At a robot's elbow, a flat band of cables rolls on and off a drum round the joint's reducer. Design that drum; 1,200 are needed a year. Lengths run along the elbow axis from the free end of the reducer's case, positive toward the lower arm.

- The case is a plain steel cylinder, painted, 195.8 across without its paint, free from −20 to 0. It may not be drilled.
- The band is 41.5 wide, from −17.5 to +24, and its inner side must lie on a radius of 100 over that whole width.
- The elbow housing's wall stands at −20. The heads of the case's 12 bolts stand 2 proud of it, up to −18, and begin at a radius of 100.5.
- The lower arm turns against the case. Its boss, up to 176 across, begins at +4, and its wall stands at +26.
- The band only rests on the drum; its pull is slight. Some oil and coolant mist.

The band is wider than the free part of the case, so the drum has to reach out past the case's end and over the turning boss.

I turn it from steel tube: 200 outside, 41.5 long. Over the case the bore is 196, which leaves a wall of 2. Beyond the case's end the bore steps down to 190. That step stands against the end of the case and sets the drum's place without a gauge, and the wall there is 5, so the overhang stays round. The boss still has 7 of room all round.

The drum ends 2.5 short of the housing and 2 short of the arm. The bolt heads are nearer: the drum ends 0.5 short of them, and its outside lies 0.5 within their ring. Neither moves against the other, so that is enough. Since the case may not be drilled and the pull is slight, it is bonded on over 17.5 of length. The drum is painted against the coolant mist, but its 196 bore and the step stay bare. Under the drum the case's paint is taken off too, and both are degreased, since the adhesive would hold no better than the paint. The edges at both ends are broken by 0.5, so they don't cut the band. Such a thin ring is held in soft jaws.

The model, in OpenSCAD:

```openscad
// Band drum. Its z runs along the elbow axis toward the lower arm; the free end of the reducer's case lies at z = 112.

$fn = 360;

// two-stage cycloidal reducer 238, 1,960 N m, 185:1
ELBOW_GEAR_BODY = 196;
ELBOW_GEAR_TOP = 54;  // the carrier's upper face

ELBOW_SEAT_X = 62;
ELBOW_FACE_X = ELBOW_SEAT_X + ELBOW_GEAR_TOP;
BAND_IN = 107;
SLEEVE_X = [94.5, 136];
SLEEVE_T = 14;
EDGE = 0.5;
BAND_DRUM_D = 2 * BAND_IN - SLEEVE_T;
BAND_DRUM_STEP = ELBOW_FACE_X - 4;  // it stands against the end of the reducer's case
BAND_DRUM_BORES = [ELBOW_GEAR_BODY, ELBOW_GEAR_BODY - 6];

// half section (radius, height), its outer corners chamfered by EDGE
module band_drum_section() {
    r = BAND_DRUM_D / 2;
    bores = BAND_DRUM_BORES / 2;
    polygon([
        [bores[0], SLEEVE_X[0] + EDGE],
        [bores[0] + EDGE, SLEEVE_X[0]],
        [r - EDGE, SLEEVE_X[0]],
        [r, SLEEVE_X[0] + EDGE],
        [r, SLEEVE_X[1] - EDGE],
        [r - EDGE, SLEEVE_X[1]],
        [bores[1] + EDGE, SLEEVE_X[1]],
        [bores[1], SLEEVE_X[1] - EDGE],
        [bores[1], BAND_DRUM_STEP],
        [bores[0], BAND_DRUM_STEP]
    ]);
}

// carries the harness's band over its whole width
module drum() {
    rotate_extrude() band_drum_section();
}

drum();
```
